- The round side wall of a vacuum chamber, between its floor and the flange that carries a glass jar.
- Datum: chamber axis, with z 0 on the floor's rim, where this part stands.
- Floor: a spigot 141.9 mm across rises 8 mm inside the wall.
- Flange: its underside lies at z 44, with a spigot 141.9 mm across reaching 3 mm down.
- Two tubes of 6.35 mm pass through the wall at z 24, opposite each other on the x axis.
- Nuts on those tubes begin 79.5 mm from the axis; stay inside that.
- Loads: 0.101 MPa from outside, and 1.7 kN downward from the jar.
- Inside: 0.1 mbar, ethanol, argon and soot. All joints must be leak-tight, with no gap that traps gas on the vacuum side.
- 30 a year.

A plain ring does this job: 44 mm high, 150 mm outside, 142 mm inside. It is turned and bored from heavy 304 tube. Cut from solid bar, the bore alone would make 5.5 kg of chips (158 cm² x 4.4 cm x 7.9 g/cm³).

The 4 mm wall is lightly loaded. Hoop compression is 1.9 MPa (0.101 x 75 / 4), and the jar's 1.7 kN adds under 1 MPa lengthwise. The wall also gives each side tube 4 mm of hole to stand square in, and stays 4.5 mm inside the tube nuts.

The bore fits both spigots with 0.05 mm a side, so floor and flange line up before welding. Its ends have 0.5 mm chamfers as lead-ins. All joints are TIG welded from inside, which leaves the narrow gaps behind them open to the air.

The two 6.4 mm holes are drilled and reamed in a jig, to keep both tubes on one line.

The model, in OpenSCAD:

```openscad
// Collar.

$fn = 256;

LEAD_IN = 0.5;
DECK_Z = 86;
DISC_T = 4;
COLLAR_D = 150;
COLLAR_WALL = 4;
COLLAR_BORE = COLLAR_D - 2 * COLLAR_WALL;
FLANGE_T = 7;
FLANGE_Z = 143;
HUB_T = 2;
COLLAR_Z = DECK_Z + DISC_T;
COLLAR_H = FLANGE_Z - FLANGE_T - HUB_T - COLLAR_Z;
SIDE_PORT_Z = 114;
TUBE_SOCKET = 6.4;
eps = 0.01;

// A hole along z that goes through, with both mouths chamfered.
module sunk(d, z0, z1, edge) {
    r = d / 2;
    rotate_extrude()
        polygon([
            [0, z0 - eps],
            [r + edge, z0 - eps],
            [r + edge, z0],
            [r, z0 + edge],
            [r, z1 - edge],
            [r + edge, z1],
            [r + edge, z1 + eps],
            [0, z1 + eps]
        ]);
}

difference() {
    cylinder(d = COLLAR_D, h = COLLAR_H);
    sunk(COLLAR_BORE, 0, COLLAR_H, LEAD_IN);
    translate([0, 0, SIDE_PORT_Z - COLLAR_Z])
        rotate([0, 90, 0])
            cylinder(d = TUBE_SOCKET, h = 2 * COLLAR_D, center = true);
}
```
